This lid closes the top of a stacker's body over the battery and the space ahead of it. x runs rearward from the bulkhead's front face, y from the centre line.

It rests on two walls and is held by M6 screws at x 6 and 231, y ±310. The side plates, 800 apart outside, end 34 mm below the walls' tops. A hood ends at x −148 and the mast begins at x 252.

Two things stay in place when the lid comes off: a connector plate from x −6 to 241, y −290 to 0, level with the lid; and a cable at x 155, y 370, in cleats 54 wide that reach in to y 358, and their screw heads to y 353. The lid is lifted 45 mm and drawn forward, with the tiller held down out of its way, as a gas spring lifts it when let go.

The battery, x 14 to 224, gives off some gas. People lean on the lid. 200 a year.

A light cover that comes off without unplugging anything is what counts here. It is one S235 sheet, 3 mm thick, laser cut and bent down along both sides. The folds stiffen the edges where people lean and close the gap above the side plates. With a 14 mm outside radius they leave no sharp edge along the sides. The front edge has no fold: it is only cut, and stands 4 mm above the hood where an arm can rest on it, so it must be rounded by 0.5 mm before painting.

The lid is 385 mm long and 798 wide. Two notches, both open to the rear, go round the connector plate and the cable, so the lid can be lifted and drawn forward past them. The first leaves 1 mm beside the plate. The second clears the cleats by 4 mm in front and 6 mm on their inner side, where their screw heads leave 1 mm. It also cuts away the far fold from x 124 to the rear end, so that fold closes the gap only ahead of there.

Four slots, 8 × 140 mm, lie over the battery and let its gas out at the highest point. The screws have plain 6.6 mm holes.

The model, in FreeCAD:

```python
"""Battery lid. No cable passes through a closed hole in it: its notches for the connector plate and the cable are open to the rear.

x is 210 more here than in the brief, and z is the height above the floor.
"""

import FreeCAD as App
import Part
from FreeCAD import Vector

CLEAR = {3: 3.4, 4: 4.5, 5: 5.5, 6: 6.6, 8: 9, 10: 11, 12: 13.5, 16: 17.5, 22: 22.5}
HALF = 400
WALL_T = 12
BAY_X, BODY_Z = (65, 470), (30, 855)
BULKHEAD_X, REAR_WALL_X = 210, 435  # their front faces
LID_Z, LID_T = 889, 3


def grid(us, vs):
    return [(u, v) for u in us for v in vs]


def block(x0, x1, y0, y1, z0, z1, r=0):
    """A box with its upright edges rounded to r."""
    box = Part.makeBox(x1 - x0, y1 - y0, z1 - z0, Vector(x0, y0, z0))
    if r:
        middle = (z0 + z1) / 2
        box = box.makeFillet(r, [e for e in box.Edges if abs(e.CenterOfMass.z - middle) < 0.01])
    return box


def hood(x0, x1, half, z0, z1, r):
    """A box from y = -half to half with its two upper edges along x rounded to r."""
    box = block(x0, x1, -half, half, z0, z1)
    edges = [e for e in box.Edges
             if e.CenterOfMass.z > z1 - 0.01 and abs(e.CenterOfMass.y) > half - 0.01]
    return box.makeFillet(r, edges)


def slot(v0, v1, w, u, z0, z1):
    """A round-ended slot along y, from v0 to v1 overall."""
    r = w / 2
    a, b = v0 + r, v1 - r
    wire = Part.Wire([
        Part.LineSegment(Vector(u + r, a, z0), Vector(u + r, b, z0)).toShape(),
        Part.Arc(Vector(u + r, b, z0), Vector(u, v1, z0), Vector(u - r, b, z0)).toShape(),
        Part.LineSegment(Vector(u - r, b, z0), Vector(u - r, a, z0)).toShape(),
        Part.Arc(Vector(u - r, a, z0), Vector(u, v0, z0), Vector(u + r, a, z0)).toShape(),
    ])
    return Part.Face(wire).extrude(Vector(0, 0, z1 - z0))


CLEAT_X = 365
CLEAT_Y = 370
LID_SCREWS = grid((BULKHEAD_X + WALL_T / 2, REAR_WALL_X + WALL_T / 2), (-310, 310))
LID_END = REAR_WALL_X + WALL_T + 4
CONNECTOR_PLATE = (BULKHEAD_X - 6, LID_END, -290, 0)  # it stays on the chassis when the lid comes off

top, (front, _, near, far) = LID_Z + LID_T, CONNECTOR_PLATE
lid = hood(BAY_X[0] + 1, LID_END, HALF - 1, BODY_Z[1] + 2, top, 14)
lid = lid.cut(hood(BAY_X[0], LID_END + 1, HALF - 1 - LID_T, BODY_Z[1], LID_Z, 14 - LID_T))

lid = lid.cut(block(front - 1, LID_END + 10, near - 1, far + 1, LID_Z - 1, top + 1, 5))
lid = lid.cut(block(CLEAT_X - 31, LID_END + 10, CLEAT_Y - 18, HALF + 10, BODY_Z[1], top + 1, 5))
for x, y in LID_SCREWS:
    lid = lid.cut(Part.makeCylinder(CLEAR[6] / 2, LID_T + 2, Vector(x, y, LID_Z - 1)))
for x in (290, 315, 340, 365):  # vents for the battery's gas
    lid = lid.cut(slot(20, 160, 8, x, LID_Z - 1, top + 1))

result = lid
Part.show(result)
```
